A pool robot runs on an endless track round two toothed wheels, each with 70 teeth of module 2 and a tip radius of 72 mm, on fixed axles 191.3 mm apart and 83 mm above the floor. Counted outward from the body's side face, the wheels' teeth reach from 5 to 32 mm, and beyond them lie covers of 70.5 mm radius; the track must grip wet tiles and liner, on which the robot presses under water with only about 10 N on the floor and 8 N on walls, 3 N of it through its brush, hold the robot's 2.3 N of weight in water on walls, pull 39 N at the drive's rated torque and 95 N when blocked, and stay on when the robot turns on the spot. There is no means of adjusting the axles, the water is chlorinated, and 60,000 are needed each year.

With fixed axles, the track itself has to supply the tension. It is moulded in TPU as one loop, 5.6 mm shorter than its path. That is 0.66 % stretch; on a belt of 34 x 3 mm, at a modulus of 30 MPa, it gives about 20 N in each run.

The loop has 128 inner teeth, 3.2 mm high. They end 0.4 mm short of the wheels' outer face, since they would otherwise run into the covers.

A rib 3.5 mm wide and 6 mm high runs along the inner edge, between body and wheels, with 1 mm of play to the body at axle height and 0.5 mm to the wheels. It holds the track sideways in a turn.

Outside, 64 cross fins rise 8 mm above the belt, one at every second tooth. They taper from 4.2 to 2.2 mm. Under water the four wheels share only about 7 N on the floor, or under 2 N each, which bends a tip by about 0.1 mm at most, so the grip comes from the friction of the TPU and not from the fins' give. On a wall they share about 5 N and hold 2.3 N, which takes a friction of about 0.45; whether the TPU reaches that on wet tiles and liner must be tried on a sample before the mould is cut. When the drive is blocked, one run goes slack and the other carries the whole 95 N, which puts about 0.9 MPa on the belt.

The part in CadQuery (millimetres):

```python
"""Track."""

import math
import cadquery as cq

AXLE_Z = 83
TRACK_X, TRACK_W = 142, 34
BELT_R, BELT_T, TOOTH_H = 72, 3, 3.2
WHEEL_TEETH = 70
RUN_TEETH = 29
BELT_PITCH = math.tau * (BELT_R + BELT_T / 2) / WHEEL_TEETH
AXLE_Y = RUN_TEETH * BELT_PITCH / 2
BELT_SHORT, BELT_RIB_R, BELT_RIB_W = 1.4, 66, 3.5  # how far each end is stretched onto its wheel; the guide rib
WHEEL_X, WHEEL_W = 146, 27


def turn(angle, origin=(0, 0, 0)):
    return cq.Location(origin, (0, 0, 1), angle)


def belt_places(every):
    """Places on the belt's inner face, y pointing outward, from the top of the wheel at +x on."""
    places, half, end = [], WHEEL_TEETH // 2 + RUN_TEETH, AXLE_Y - BELT_SHORT
    for k in range(0, 2 * half, every):
        n, flip = k % half, turn(180 * (k // half))
        if n <= WHEEL_TEETH // 2:
            place = turn(-n * 360 / WHEEL_TEETH, (end, 0, 0)) * cq.Location((0, BELT_R, 0))
        else:
            x = end * (2 * (n - WHEEL_TEETH // 2) / RUN_TEETH - 1)
            place = turn(180) * cq.Location((x, BELT_R, 0))
        places.append(flip * place)
    return places


def make_track():
    """As moulded, 5.6 mm short: stretched on, each run pulls with about 20 N. Its guide rib runs between the body's side face and the wheels' inner faces. z runs outward from the track's inner edge, which lies 1 mm outside the body's side face; the origin is midway between the axles."""
    top, centres = AXLE_Z - BELT_R, 2 * (AXLE_Y - BELT_SHORT)
    fin_side = (
        cq.Workplane("YZ", origin=(-5, 0, 0))
        .polyline([(1, 0.1), (BELT_T, 0.1), (top + 0.01, 2.4), (top + 0.01, TRACK_W - 2.4), (BELT_T, TRACK_W - 0.1), (1, TRACK_W - 0.1)])
        .close()
        .extrude(10)
        .edges("|X and >Y")
        .fillet(1.5)
    )
    fin = (
        cq.Workplane("XY")
        .polyline([(-2.2, 2), (2.2, 2), (1.1, top), (0.35, top), (0, top - 0.5), (-0.35, top), (-1.1, top)])
        .close()
        .extrude(TRACK_W)
        .intersect(fin_side)
    )
    tooth = (
        cq.Workplane("XY")
        .polyline([(-2.1, 0.5), (-1, -TOOTH_H), (1, -TOOTH_H), (2.1, 0.5)])
        .close()
        .extrude(WHEEL_X + WHEEL_W - 0.4 - TRACK_X)
    )

    def ring(outer_r, inner_r, width):
        return (
            cq.Workplane("XY")
            .slot2D(centres + 2 * outer_r, 2 * outer_r)
            .slot2D(centres + 2 * inner_r, 2 * inner_r)
            .extrude(width)
        )

    track = ring(BELT_R + BELT_T, BELT_R, TRACK_W).union(ring(BELT_R + BELT_T / 2, BELT_RIB_R, BELT_RIB_W))
    fins = [fin.val().moved(place) for place in belt_places(2)]
    teeth = [tooth.val().moved(place) for place in belt_places(1)]
    return track.union(cq.Workplane("XY").newObject(fins + teeth))


result = make_track()
```
